Front skin of a robot's leaning column, from luggage deck to head.

- Datum: floor; sizes ahead of the drive axle; the robot's middle.
- Foot at 291 mm high, on a skirt whose nose is 332 mm ahead. The rear shell there is 322 mm wide.
- The joint to the rear shell is a plane that passes 209 mm ahead at 290 mm high and leans back 20 degrees.
- Head: tilt axis 35 mm ahead, 965 mm high. Side plates reach 36 mm round it; a servo reaches 38 mm below it and 73 mm to the side. A 68 mm wide cradle swings between.
- A top cover takes over from 20 mm ahead of the axle, above 930 mm.
- A depth sensor, its front 835 mm high, looks forward and 42 degrees down. Its two lenses span 34 mm.
- Three formers on the frame support the skin. A hand may push with 90 N.
- Painted, wiped daily. 20 a year; no injection mould.

Twenty large painted skins a year suit vacuum forming: ABS sheet over one form, trimmed on a router. ABS forms easily and takes paint.

Forming needs a shallow shape without undercuts. Drawn square to the leaning joint, the shell is only about 136 mm deep at most; drawn level, it would be about 350. The hood's underside then has 28 degrees of draft, the neck's sides 2.5, and the top, where it meets the cover, still nearly 3.

The skin is 3 mm thick by design. How far it thins over hood and cheeks has to be measured on the first formings. The formers take a hand's push.

The head's cheeks have a 47 mm radius, 8 mm clear of the side plates inside. Between them a 76 mm notch leaves the cradle 4 mm on each side.

A window in the hood's sloping underside faces the sensor. It is 50 mm wide and 38 mm long on the slope, or 28 mm high seen from the front. At joint and cover the edges are trimmed to leave gaps of about 1 and 2 mm.

The part in CadQuery (millimetres):

```python
"""Front shell."""

import math
import cadquery as cq


def sin(angle):
    return math.sin(math.radians(angle))


def cos(angle):
    return math.cos(math.radians(angle))


def tan(angle):
    return math.tan(math.radians(angle))


SIDES = (1, -1)
RIGHT = (1, 0, 0)
DECK_T = 6.35
CHASSIS_T = 6.35
WALL = 3
SEAM_GAP = 1
WAIST_Z = 290
NOSE_Y, NOSE_R, BOW_R, FLANK_X = -332, 120, 550, 260
BOW_Y = NOSE_Y + NOSE_R + math.sqrt((BOW_R - NOSE_R) ** 2 - (BOW_R - FLANK_X) ** 2)  # where the bow runs into the flank
LEAN, SEAM_Y = 20, -209  # the seam between front and back is a plane that leans back from the waist
FOOT_ANGLE = math.degrees(math.asin((BOW_Y - SEAM_Y) / BOW_R))
FOOT_X = FLANK_X - BOW_R * (1 - cos(FOOT_ANGLE))
BACK_DEPTH = 42
CHEST = [  # z; the front's y and crown radius; corner radius; the side's x at the seam, angle there and radius; depth behind the seam
    (WAIST_Z, NOSE_Y, NOSE_R + 2, NOSE_R - 8, FOOT_X, FOOT_ANGLE, BOW_R, 70),
    (350, -326, 140, 92, 166, 32, 550, 48),
    (410, -310, 180, 68, 161, 30, 600, 44),
    (480, -277, 260, 48, 149, 27, 700, 43),
    (560, -231, 400, 34, 133, 23, 900, BACK_DEPTH),
    (640, -185, 700, 25, 117, 18, 1200, BACK_DEPTH),
    (710, -147, 1500, 19, 101, 11, 2000, BACK_DEPTH),
]
NECK_Z, NECK_X, NECK_DRAFT, NECK_R, CHEST_SLOPE = 780, 86, 2.5, 16, 27
TILT_Y, TILT_Z = -35, 965
CHEEK_R, CHEEK_EDGE_R, CHEEK_Z, CHEEK_BLEND_R = 47, 26, 936, 40
HOOD_ROOT, HOOD_LIP, HOOD_TOP = (-95, 808), (-134, 851), (TILT_Y - CHEEK_R, 953)  # y, z
HOOD_EDGE_R, HOOD_LIP_R, HOOD_ROOT_R = 10, 6, 10
WINDOW_W = 50
WINDOW_H = 28
WINDOW_R = 3.5
WINDOW_Z = 830
NOTCH_X, NOTCH_Z, NOTCH_R = 38, 946, 7.5
COVER_Y, COVER_Z, COVER_GAP = -20, 930, 2
CHASSIS_Z = 100
PILLAR_H = 178.5
CHASSIS_TOP = CHASSIS_Z + CHASSIS_T
DECK_Z = CHASSIS_TOP + PILLAR_H
DECK_TOP = DECK_Z + DECK_T


def seam_y(z):
    return SEAM_Y + (z - WAIST_Z) * tan(LEAN)


SEAM = cq.Plane((0, SEAM_Y, WAIST_Z), RIGHT, (0, -cos(LEAN), sin(LEAN)))  # its z points ahead
ALONG = SEAM.yDir
HOOD_UNDER = cq.Plane((0, *HOOD_LIP), RIGHT, (0, HOOD_LIP[1] - HOOD_ROOT[1], HOOD_ROOT[0] - HOOD_LIP[0]))  # its z points inward


def beyond(plane, offset=0.0):
    """A block that fills the side of a plane its normal points to."""
    return cq.Workplane(plane).workplane(offset=offset).rect(3000, 3000).extrude(3000)


def crossing(a, radius_a, b, radius_b):
    """The foremost point where the circles about a and b cross."""
    way, apart = (b - a).normalized(), (b - a).Length
    along = (apart ** 2 + radius_a ** 2 - radius_b ** 2) / (2 * apart)
    across = cq.Vector(way.y, -way.x) * math.sqrt(radius_a ** 2 - along ** 2)
    return min((a + way * along + across * side for side in SIDES), key=lambda point: point.y)


def chest_side(k, wall):
    """Row k's side: its arc's centre and radius, and the wall there as a level cut shows it."""
    z, _, _, _, seam_x, angle, radius, _ = CHEST[k]
    below, above = CHEST[max(k - 1, 0)], CHEST[min(k + 1, len(CHEST) - 1)]
    slope = tan(LEAN) * sin(angle) - (above[4] - below[4]) / (above[0] - below[0]) * cos(angle) if k else 0
    level_wall = wall * math.hypot(1, slope)
    return cq.Vector(seam_x, seam_y(z)) - cq.Vector(cos(angle), -sin(angle)) * radius, radius - level_wall, level_wall


def on_arc(centre, radius, y):
    return cq.Vector(centre.x + math.sqrt(radius ** 2 - (y - centre.y) ** 2), y)


def front_section(k, wall):
    """A level cut through the column's front: crown, two corners, and two sides that run past the seam."""
    z, nose, crown_r, corner_r, *_ = CHEST[k]
    below, above = CHEST[max(k - 1, 0)], CHEST[min(k + 1, len(CHEST) - 1)]
    side, side_r, side_wall = chest_side(k, wall)
    front_wall = wall * math.hypot(1, (above[1] - below[1]) / (above[0] - below[0]) if k else 0)
    crown, corner_r = cq.Vector(0, nose + crown_r), corner_r - side_wall
    corner = crossing(side, side_r - corner_r, crown, crown_r - side_wall - corner_r)
    a, b = (corner + (corner - centre).normalized() * corner_r for centre in (crown, side))
    c = on_arc(side, side_r, seam_y(z) + 20)
    return (
        cq.Workplane("XY", origin=(0, front_wall - side_wall, z))
        .moveTo(a.x, a.y)
        .radiusArc((b.x, b.y), -corner_r)
        .radiusArc((c.x, c.y), -side_r)
        .lineTo(-c.x, c.y)
        .radiusArc((-b.x, b.y), -side_r)
        .radiusArc((-a.x, a.y), -corner_r)
        .threePointArc((0, nose + side_wall), (a.x, a.y))
        .close()
        .val()
    )


def between_cheeks(profile, edge_r, wall, low):
    """A side view drawn across between the neck's drafted sides, with its front edges rounded, from the height low up."""
    if wall:
        profile = profile.offset2D(-wall, "intersection")[0]
    reach = NECK_X + 30
    half = [(NECK_X - wall + behind * tan(NECK_DRAFT), behind) for behind in (-250, 250)]
    sides = (
        cq.Workplane(cq.Plane(SEAM.origin, RIGHT, ALONG))
        .polyline([*half, *[(-x, y) for x, y in reversed(half)]])
        .close()
        .extrude(1000)
    )
    prism = (
        cq.Workplane("YZ")
        .add(profile)
        .toPending()
        .extrude(2 * reach)
        .translate((-reach, 0, 0))
        .intersect(sides)
    )
    box = prism.val().BoundingBox()
    return (
        prism.edges()
        .filter(lambda e: abs(e.Center().x) > 1 and e.Center().y < box.ymax - 1 and e.Center().z > box.zmin + 1)
        .fillet(edge_r - wall)
        .intersect(beyond("XY", low))
        .intersect(beyond("XZ", -70))
    )


def round_corner(outline, point, radius):
    """A side view's outline with the corner at point (y, z) rounded."""
    face = cq.Face.makeFromWires(outline)
    corner = min(face.Vertices(), key=lambda v: (v.Center() - cq.Vector(0, *point)).Length)
    return face.fillet2D(radius, [corner]).outerWire()


def cheek_profile(foot, knee):
    """A slope from foot to knee that turns up into the cheeks' barrel."""
    crest = (TILT_Y, TILT_Z + CHEEK_R)
    outline = (
        cq.Workplane("YZ")
        .polyline([crest, (90, crest[1]), (90, foot[1]), foot, knee, (knee[0], TILT_Z)])
        .radiusArc(crest, CHEEK_R)
        .close()
        .val()
    )
    return round_corner(outline, knee, CHEEK_BLEND_R)


def slope_profile(point, slope):
    front = [(point[0] + (z - point[1]) * slope, z) for z in (CHEEK_Z - 20, NECK_Z - 40)]
    return cq.Workplane("YZ").polyline([*front, (90, NECK_Z - 40), (90, CHEEK_Z - 20)]).close().val()


def neck_profile():
    """The chest's slope, blended into the hood's underside."""
    reach = (2 * HOOD_LIP[0] - HOOD_ROOT[0], 2 * HOOD_LIP[1] - HOOD_ROOT[1])
    foot = NECK_Z - 40
    outline = (
        cq.Workplane("YZ")
        .polyline([
            reach,
            HOOD_ROOT,
            (HOOD_ROOT[0] + (foot - HOOD_ROOT[1]) * tan(CHEST_SLOPE), foot),
            (90, foot),
            (90, reach[1]),
        ])
        .close()
        .val()
    )
    return round_corner(outline, HOOD_ROOT, HOOD_ROOT_R)


def lowest(body):
    """The outline of a body's lowest face."""
    return body.faces("<Z").val().outerWire()


def front_body(wall=0.0):
    lean = (HOOD_TOP[0] - HOOD_LIP[0]) / (HOOD_TOP[1] - HOOD_LIP[1])
    cheeks = between_cheeks(cheek_profile((HOOD_TOP[0] - 50 * lean, HOOD_TOP[1] - 50), HOOD_TOP), CHEEK_EDGE_R, wall, CHEEK_Z)
    neck = between_cheeks(neck_profile(), NECK_R, wall, NECK_Z)
    neck = neck.cut(beyond("XY", HOOD_ROOT[1] + 1.5 * HOOD_ROOT_R))
    slope = between_cheeks(slope_profile(HOOD_LIP, lean), HOOD_EDGE_R, wall, NECK_Z)

    hood = cq.Workplane(obj=cq.Solid.makeLoft([lowest(slope), lowest(cheeks)], True))
    hood = hood.intersect(beyond(HOOD_UNDER, wall))
    hood = (
        hood.edges()
        .filter(lambda e: abs(HOOD_UNDER.toLocalCoords(e.Center()).z - wall) < 0.01 and e.Center().z > NECK_Z + 1)
        .fillet(HOOD_LIP_R - wall)
    )

    front = hood.union(cheeks.add(neck)).intersect(beyond(SEAM, -20 * cos(LEAN)))
    chest = cq.Solid.makeLoft([*[front_section(k, wall) for k in range(len(CHEST))], lowest(front)])
    return front.union(cq.Workplane(obj=chest))


def make_front_shell():
    cover_y, cover_z = COVER_Y - COVER_GAP / 2, COVER_Z - COVER_GAP / 2
    cover = (
        cq.Workplane("XY", origin=(0, cover_y, cover_z))
        .box(2 * (NECK_X + 5), 100 - cover_y, 1050 - cover_z, centered=(True, False, False))
    )
    depth = -HOOD_LIP[0] + 10
    notch = (
        cq.Workplane("XZ")
        .center(0, NOTCH_Z + 50)
        .rect(2 * NOTCH_X, 100)
        .extrude(depth)
        .edges("|Y")
        .fillet(NOTCH_R)
    )
    window = (
        cq.Workplane("XZ")
        .center(0, WINDOW_Z)
        .rect(WINDOW_W, WINDOW_H)
        .extrude(depth)
        .edges("|Y")
        .fillet(WINDOW_R)
    )
    return (
        front_body()
        .cut(front_body(WALL))
        .intersect(beyond(SEAM, SEAM_GAP / 2))
        .intersect(beyond("XY", DECK_TOP))
        .cut(cover)
        .cut(notch)
        .cut(window)
    )


result = make_front_shell()
```
